We need a cover for the open underside of a quadcopter's rear arms, 120,000 a year, one for each of two mirror-image arms.

Measure from the hinge axis at the arm's underside, x toward the motor at 98.3, z up into the arm. The arm is a PC-ABS channel. Along each wall a rebate, 1.2 mm deep, reaches out to y = ±5.35 and has its shoulder from ±4.8, between x = 8 and 81.3. At the root stands a tube of 9.7 mm outside diameter in a round barrel of 13.6 mm inside; other features there start at z = 2.4. The motor pod's round opening begins near x = 85.6.

In the tube a cam slides on two opposed keys, 2.6 mm wide, reaching to radius 5.1 along x. Before the arm is fitted, a spring pushes the cam out with up to 30 N. The cover must catch it at z = 2.7. In service the keys stay above 3.4. The joint is permanent and must stiffen the arm against twist.

Ultrasonic welding suits a permanent joint along two straight shoulders, and it wants like plastics, so the strip is moulded in PC-ABS as the arm is. It is 1.2 mm thick and lies flush in the rebates. Each edge carries a ridge 0.3 mm high and 0.5 wide, which melts into the shoulder.

The root is thickened to 2.4 mm, the height that is free there, and forms a ring round the hinge tube with a 9.76 mm hole. It ties the tube to the barrel and both walls.

Two lugs, 2.4 mm wide, reach in from the ring under the cam's keys and end at z = 2.7. At 30 N each carries 15 N over a root of about 2.4 x 2.4 mm, or 2.6 MPa in shear. In service they stand clear.

Two short tongues between the shoulders centre the strip before welding. Everything is symmetric about the arm's middle, so one mould serves both hands.

The model, in CadQuery:

```python
"""Rear strip."""

import math
import cadquery as cq

WALL, RIB, DRAFT = 1.3, 1.0, 0.7
WELD_RIDGE = (0.3, 0.5)  # height and width of the energy director, which the ultrasonic horn melts into the other piece
CAM_D = 7.6
CAM_KEY = (2.6, 5.1)
KEY_PLAY = 0.1
KEY_REST = 2.7
ARM_HALF = 6.3
BARREL_D = 15.8
ARM_DRAFT = 1
REAR_ARM = 98.3
POD_D = 27.4
STRIP = 1.2
STRIP_ROOT = (13.6, 2.4)
TONGUE_X = (22, 27)
WELD_X, WELD_SEAM = (8, 17), (4.8, 5.35)  # the strip's seams end so far from the hinge's and the motor's axis; their inner and outer edge


def lean(height, angle=DRAFT):
    return abs(height) * math.tan(math.radians(angle))


def block(x0, x1, y0, y1, z0, z1):
    return cq.Workplane("XY", origin=(x0, y0, z0)).box(x1 - x0, y1 - y0, z1 - z0, centered=False)


length, half, inner = REAR_ARM, ARM_HALF - WALL + 0.06, WELD_SEAM[0] - 0.06
long, high = STRIP_ROOT

barrel = cq.Workplane("XY").circle(BARREL_D / 2 - 1.2 + lean(high, ARM_DRAFT)).extrude(high, taper=ARM_DRAFT)
cover = (
    block(0, length - 9, -half, half, 0, STRIP)
    .union(block(0, long, -inner, inner, 0, high))
    .union(barrel)
    .cut(cq.Workplane("XY").circle((CAM_D + 2.16) / 2).extrude(high))
)

key = block(CAM_D / 2 + 0.25, CAM_KEY[1], KEY_PLAY - CAM_KEY[0] / 2, CAM_KEY[0] / 2 - KEY_PLAY, 0, KEY_REST)
cover = cover.union(key).union(key.mirror("YZ"))

# each edge lies in the wall's rebate, and carries a ridge for the weld
(ridge, wide), edge = WELD_RIDGE, WELD_SEAM[1] - 0.04
section = [(edge - wide, 0), (edge, 0), (edge, STRIP), (edge - wide / 2, STRIP + ridge), (edge - wide, STRIP)]
start, end = WELD_X[0] + 0.1, length - WELD_X[1] - 0.1
seam = cq.Workplane("YZ").workplane(offset=start).polyline(section).close().extrude(end - start)
cover = cover.union(seam).union(seam.mirror("XZ"))

for y in (inner - RIB, -inner):
    cover = cover.union(block(*TONGUE_X, y, y + RIB, 1, high))

pod = cq.Workplane("XY", origin=(length, 0, -1)).circle(POD_D / 2 - 1).extrude(9, taper=-DRAFT)
result = cover.cut(pod)
```
